A cleaning robot's plastic water tank is under suction while it works. An upright filler tube props its top from inside. This part ties the tube to the tank's mouth.

Datum: the mouth's axis; x points to the robot's left, in mm.
- The mouth is a round opening of 176 in a flat plastic rim. Six M5 inserts stand on a radius of 96, the first 30° from x.
- The filler tube is stainless, 88.9 outside, with its axis at x −28. It is joined to this part for good.
- The lid's foam seal, 212 inside, sits on the same rim and must not be touched. The lid is loose and can sit up to 3.8 off the axis to any side.
- A soft bag for clean water hangs round the tube. Air must pass freely to the outside of the bag.
- A spring clip 24 below holds the bag's neck, and its keeper is pulled off with pliers from above.
- Water and detergent. One per robot, 120 a year.

The tube is stainless and stays joined, so this is a flat disc of 4 mm stainless 304, laser-cut, welded to the tube and then passivated.

The 203 mm diameter leaves 4.5 mm all round inside the lid's seal when the lid is centred, and 0.7 mm with the lid 3.8 mm off the axis. A disc of 208 mm would leave only 2 mm, and the foam of a lid that far off would ride 1.8 mm onto it and could leak. The disc rests 13.5 mm deep on the plastic rim, and has 2.75 mm of metal outside the screw holes. Six 5.5 mm holes take the M5 screws. Under suction the top of the tank hangs on the tube by these six screws.

The tube's hole is 89.3 mm, a slip fit for welding. On the free side, a slot of 90 × 40 mm does two jobs. It lets the suction reach both sides of the bag, which would otherwise be squeezed or blown up, and it lets pliers in at a slant to the clip's keeper. About 19 mm of metal remains between slot and tube. Outside the slot 25.5 mm remains at its middle and 20 mm at its rounded ends.

The part in build123d (millimetres):

```python
"""Mouth plate."""

from math import cos, radians, sin
from build123d import *

PLATE = 4
CLEAR = {3: 3.4, 4: 4.5, 5: 5.5, 6: 6.6, 8: 9}
NECK_Y = 75
MOUTH_SCREW_R = 96
FILLER_X = -28
FILLER_D = 88.9


def sine(angle):
    return sin(radians(angle))


def cosine(angle):
    return cos(radians(angle))


def ring(radius, count, start=0):
    return [(radius * cosine(start + 360 * k / count), radius * sine(start + 360 * k / count)) for k in range(count)]


def holes(d, spots):
    """Round holes in the sketch in hand."""
    with Locations(*spots):
        Circle(d / 2, mode=Mode.SUBTRACT)


MOUTH_SCREWS = [(x, NECK_Y + y) for x, y in ring(MOUTH_SCREW_R, 6, 30)]

with BuildPart() as plate:
    with BuildSketch():
        Circle(MOUTH_SCREW_R + 5.5)  # clears the lid's foam even when the lid sits off the axis
        holes(FILLER_D + 0.4, [(FILLER_X, 0)])
        holes(CLEAR[5], [(x, y - NECK_Y) for x, y in MOUTH_SCREWS])
        with Locations((56, 0)):  # lets the vacuum reach both sides of the membrane, and pliers the clip's keeper
            SlotOverall(90, 40, rotation=90, mode=Mode.SUBTRACT)
    extrude(amount=PLATE)

result = plate.part
```
